We need the rail that a harvesting robot's battery slides on. Two carry it, one at each side, the second turned half round; 100 a year.

Datum: the top of the flat belly pan, and the midline that runs across the robot, halfway between its ends. The battery weighs 43 kg, is 442 mm wide and 483 long, and its underside must run 42 mm above the pan. It comes in by hand from the robot's right, along that midline, through an opening in the leg. The legs' inner faces are 266 mm either side of the middle, along the slide. The pan's sides turn up against them, to 37 mm above its top, and leave 263 mm either side. The battery's front edge may arrive a few millimetres low.

A plastic guide strip, 8 mm thick, lies on the rail from 221.5 to 243.5 mm off the midline. Its three M4 screws come from above, 234.5 mm off the midline, at the middle and 180 mm to each side. The pan can be reached from below. The place is dry but dusty.

Half the battery is 211 N a rail, so folded 3 mm 5052 sheet is ample. Even with all of it on the battery's edge, 38 mm out from the web, the top sees 211 x 38 / (496 x 9 / 6) = 11 MPa.

The section is a Z, 42 mm high: a foot turned in toward the midline, a web 180 mm from it, and a 65 mm top turned out, which takes both the battery and the guide. Four rivets from below hold the foot, clear of the battery's path. Three clinch nuts under the top take the guide's screws.

A battery that arrives low would butt against a square end, so the top ends in a 14 mm tongue bent down by 20°. Both ends have one, because the second rail is the same piece turned round. With its tongues it is 522 mm long, which still fits between the pan's turned-up sides, 526 mm apart, with just under 2 mm to spare at each end. I leave it bare, since a sliding battery would scrape off any paint.

The part in OpenSCAD (millimetres):

```openscad
/*
Runner, where it lies in the robot: x runs along the slide from the middle, y counts from the midline, and z from the ground, so the pan's top is at z = 378.
*/

$fn = 96;
eps = 0.01;

SHEET = 3;
RIVET_HOLE = 5.2;
FLOOR_Z = 420;  // the rail's top, above the ground
BELLY_Z = 375;
RACK_W = 442;
BATTERY_Z = FLOOR_Z;  // the battery's underside
RUNNER_Y = 180;
RUNNER_FOOT = 28;
RUNNER_TOP = 65;
RUNNER_L = 496;
RAMP = [14, 20];  // the ramp's length and angle
GUIDE_Y = RACK_W / 2 + 0.5;
CLINCH_HOLE = 5.4;

low = BELLY_Z + SHEET;
top = BATTERY_Z - SHEET;
end = RUNNER_L / 2;
web = RUNNER_Y + SHEET;
edge = RUNNER_Y + RUNNER_TOP;
ramp_y = web + 13;
relief = 4;
setback = 2 * SHEET * tan(RAMP[1] / 2);

function arc(centre, r, from, to) =
    let (steps = ceil(abs(to - from) * $fn / 360))
    [for (i = [0:steps])
        let (a = from + (to - from) * i / steps)
        centre + r * [cos(a), sin(a)]];

// Sheet with parallel bends of inside radius SHEET
module strip() {
    foot_bend = [web - 2 * SHEET, low + 2 * SHEET];
    top_bend = [RUNNER_Y + 2 * SHEET, BATTERY_Z - 2 * SHEET];
    rotate([90, 0, 90])
        linear_extrude(RUNNER_L, center = true)
            polygon(concat(
                [[RUNNER_Y - RUNNER_FOOT, low]],
                arc(foot_bend, 2 * SHEET, -90, 0),
                arc(top_bend, SHEET, 180, 90),
                [[edge, top], [edge, BATTERY_Z]],
                arc(top_bend, 2 * SHEET, 90, 180),
                arc(foot_bend, SHEET, 0, -90),
                [[RUNNER_Y - RUNNER_FOOT, low + SHEET]]
            ));
}

// Room for the ramp's bend, with a relief beside it
module ramp_cut() {
    translate([end - setback, ramp_y - eps, top - eps])
        cube([setback + 1, edge - ramp_y + 2 * eps, SHEET + 2 * eps]);
    translate([end - setback - 1, ramp_y - relief, top - eps])
        cube([setback + 2, relief, SHEET + 2 * eps]);
}

// A flange that slopes down from the end of the top; the inside radius is one thickness
module ramp() {
    centre = [-setback, -2 * SHEET];
    a = 90 - RAMP[1];
    leg = (RAMP[0] - setback) * [cos(RAMP[1]), -sin(RAMP[1])];
    translate([end, edge, BATTERY_Z])
        rotate([90, 0, 0])
            linear_extrude(edge - ramp_y)
                polygon(concat(
                    [[-setback - eps, -SHEET], [-setback - eps, 0]],
                    arc(centre, 2 * SHEET, 90, a),
                    [centre + 2 * SHEET * [cos(a), sin(a)] + leg,
                     centre + SHEET * [cos(a), sin(a)] + leg],
                    arc(centre, SHEET, a, 90)
                ));
}

module bore(d, x, y, z) {
    translate([x, y, z - 1])
        cylinder(d = d, h = SHEET + 2);
}

difference() {
    strip();
    for (k = [0, 1])
        mirror([k, 0, 0]) ramp_cut();
    for (x = [-230, -80, 80, 230])
        bore(RIVET_HOLE, x, RUNNER_Y - 17, low);
    for (k = [-1, 0, 1])
        bore(CLINCH_HOLE, 180 * k, GUIDE_Y + 13, top);
}
for (k = [0, 1])
    mirror([k, 0, 0]) ramp();
```
